A toy's solar cell has to be fixed on a flat shelf in the toy's back. The datum is the cell's centre, x toward the tail and y to the right.

- The cell is 28.4 long (x) and 22.6 wide (y), and weighs 2.3 g.
- The body splits at y = 0, but a tongue of the left half, flush with the shelf's top, reaches across to y = 0.7. The left half must come off later with the cell left in place, so only the right half may hold it.
- Ribs on the left half stand up to 0.86 mm above the shelf and must not lift the cell.
- Two solder joints, 2 mm across, lie under the cell at x = -7.6, y = 2 and 5. Leads 0.5 mm thick reach them from a slit at x = -12, between y = 0.7 and 4.2.
- A child fits it, without liquid glue or tools. It must hold through hops and a fall from a table.
- 100,000 a year.

Double-sided foam tape needs no tools and takes up small unevenness in the cell's back and the shelf. It is also soft under a brittle cell when the toy falls.

The pad is 1 mm thick. That holds the cell above the 0.86 mm ribs, and the 0.5 mm leads pass beneath it unpinched.

It measures 18 x 8 mm. A pad 10 mm wide and centred at y = 5.5 would lap 0.2 mm onto the left half's tongue and stick to it. Moving that one wouldn't be enough: the tongue and the cell's edge are 10.6 mm apart, which would leave a child only 0.3 mm on each side. Centred at x = 3, y = 6, the 8 mm pad covers x from -6 to 12 and y from 2 to 10, and stays 1.3 mm off the tongue. It ends 0.6 mm short of the solder joints and, 1.3 mm inside the cell's edge, doesn't show past it. Its 144 mm² carry a cell of only 0.023 N, so a fall is what will try the adhesive, and that needs a test.

A plain rectangle cuts cleanly from tape on a steel-rule die. The corners are rounded to 1 mm.

CAD program (FreeCAD, mm):

```python
"""Foam pad. The origin is the middle of its underside, not the cell's centre."""

import FreeCAD as App
import Part
from FreeCAD import Vector

PAD_L = 18
PAD_W = 8  # leaves 1.3 to the left half's tongue and to the cell's edge
PAD_T = 1
PAD_R = 1

pad = Part.makeBox(PAD_L, PAD_W, PAD_T, Vector(-PAD_L / 2, -PAD_W / 2, 0))
corners = [
    e
    for e in pad.Edges
    if e.BoundBox.ZLength > PAD_T / 2
]
pad = pad.makeFillet(PAD_R, corners)

result = pad
Part.show(result)
```
